This piece joins a lapping machine's upper plate to its hanger and its drive. Datum: plate axis; polar places in mm and degrees.

Below, a backing plate: bore 375; M12 threads, eight on 368 and four on 270, both from -48°; twenty 7 mm slurry ways at 330/-66, 240/-49, 290/-34, 312/-15, 290/3, repeated each quarter.

Above:
- a hose nipple on each way, M10 x 1, thread 8 long;
- four hanger posts on 225 from -22°, M16 studs 20.5 long;
- two drive brackets at 168/14 and 168/194, each with two M8 screws 35 either side along the tangent, and two 8 mm dowels 39 from its centre, 65° and 245° from the radius.

A 246 mm drum rises through the middle; the plate tilts by a degree. 342 kg hangs beneath; torque peaks at 940 N m. Wet alumina slurry. 60 a year.

A flat disc ties all these patterns together. It is flame-cut from S235 plate, stress-relieved so that it stays flat, turned all over, drilled and zinc-plated against the slurry.

- **Thickness 21 mm.** The posts' 20.5 mm studs screw in fully and don't touch the backing plate.
- **Outside 795 mm.** This leaves 29.5 mm beyond the outer screws' centres, and 22.75 mm of metal beyond their holes.
- **Bore 276 mm.** There is 15 mm all round the drum, enough for tilt and for lowering the plate over it.
- **Centring.** A rim 3 mm high and 374.88 mm across drops into the backing plate's bore.
- **Slurry ways.** Each is a 7 mm hole, tapped M10 x 1 for 11 mm from the top, so the nipple seats before the thread ends.
- **Drive.** The brackets' dowel holes are 13 mm deep and blind. Dowels take the torque, so the M8 screws only clamp.

Twelve 13.5 mm holes pass the M12 screws.

CAD program (FreeCAD, mm):

```python
"""Top disc."""

import FreeCAD as App
import Part
from FreeCAD import Vector
from math import cos, radians, sin

LEAD_IN = 1
TIGHT = 0.02
WIDE_PLAY = 0.12
SPIGOT_H = 3
PLATE_BORE = 375
DISC_D = 795
DISC_BORE = 276
DISC_T = 21
BOLT_ANGLE = -48
POST_ANGLE = -22
DOG_ANGLES = (14, 194)
POST_R = 225
DOG_R = 168
FEEDS = [(-61, 330, -66), (-46, 240, -49), (-31, 290, -34), (-16, 312, -15), (-1, 290, 3)]  # an angle that isn't used here; nipple radius and angle; repeated each quarter
DOG_DOWEL_AT = (39, 2, 65)
DISC_BOLTS = [(368, 8, BOLT_ANGLE), (270, 4, BOLT_ANGLE)]
QUARTERS = (0, 90, 180, 270)


def polar(r, angle):
    return r * cos(radians(angle)), r * sin(radians(angle))


def circle_of(r, count, first=0, about=(0, 0)):
    return [(about[0] + x, about[1] + y) for x, y in (polar(r, first + 360 * k / count) for k in range(count))]


def drill(shape, d, z0, z1, at):
    """Plain holes from z0 up to z1."""
    return shape.cut([Part.makeCylinder(d / 2, z1 - z0, Vector(x, y, z0)) for x, y in at])


def blind(shape, d, z0, z1, at):
    """Holes from the face z0 down to z1 that end in the drill's point."""
    point = 0.3 * d
    hole = Part.makeCylinder(d / 2, z0 - z1, Vector(0, 0, z1))
    hole = hole.fuse(Part.makeCone(0, d / 2, point, Vector(0, 0, z1 - point)))
    return shape.cut([hole.translated(Vector(x, y, 0)) for x, y in at])


def tap(shape, m, z0, z1, at, pitch):
    """Blind tapped holes from the face z0 down to z1; the core drill runs on by three pitches."""
    shape = blind(shape, round(m - pitch, 1), z0, z1 - 3 * pitch, at)
    return drill(shape, m, z1, z0, at)


NIPPLES = [polar(r, angle + q) for q in QUARTERS for _, r, angle in FEEDS]
DISC_SCREWS = [p for bolts in DISC_BOLTS for p in circle_of(*bolts)]
DOG_SCREWS = [p for a in DOG_ANGLES for p in circle_of(35, 2, a + 90, polar(DOG_R, a))]
DOG_DOWELS = [p for a in DOG_ANGLES for p in circle_of(*DOG_DOWEL_AT[:2], a + DOG_DOWEL_AT[2], polar(DOG_R, a))]
POSTS = circle_of(POST_R, 4, POST_ANGLE)

pilot = (PLATE_BORE - WIDE_PLAY) / 2

disc = Part.makeCylinder((DISC_D - 16) / 2, 2)
disc = disc.fuse(Part.makeCylinder(DISC_D / 2, DISC_T - 2, Vector(0, 0, 2)))

# pilot
spigot = Part.makeCylinder(pilot, SPIGOT_H, Vector(0, 0, -SPIGOT_H))
spigot = spigot.makeChamfer(LEAD_IN, [e for e in spigot.Edges if e.CenterOfMass.z < -SPIGOT_H + 0.01])
spigot = spigot.cut(Part.makeCylinder(pilot - 9, SPIGOT_H, Vector(0, 0, -SPIGOT_H)))

disc = disc.fuse(spigot).removeSplitter()
disc = drill(disc, DISC_BORE, 0, DISC_T, [(0, 0)])
disc = disc.makeChamfer(1.5, [e for e in disc.Edges if e.CenterOfMass.z > DISC_T - 0.01])

disc = drill(disc, 13.5, 0, DISC_T, DISC_SCREWS)  # clearance for M12
disc = drill(disc, 7, 0, DISC_T, NIPPLES)
disc = tap(disc, 10, DISC_T, DISC_T - 11, NIPPLES, pitch=1)
disc = drill(disc, 16, 0, DISC_T, POSTS)
disc = drill(disc, 8, 0, DISC_T, DOG_SCREWS)
disc = blind(disc, 8 - TIGHT, DISC_T, DISC_T - 13, DOG_DOWELS)

result = disc
Part.show(result)
```
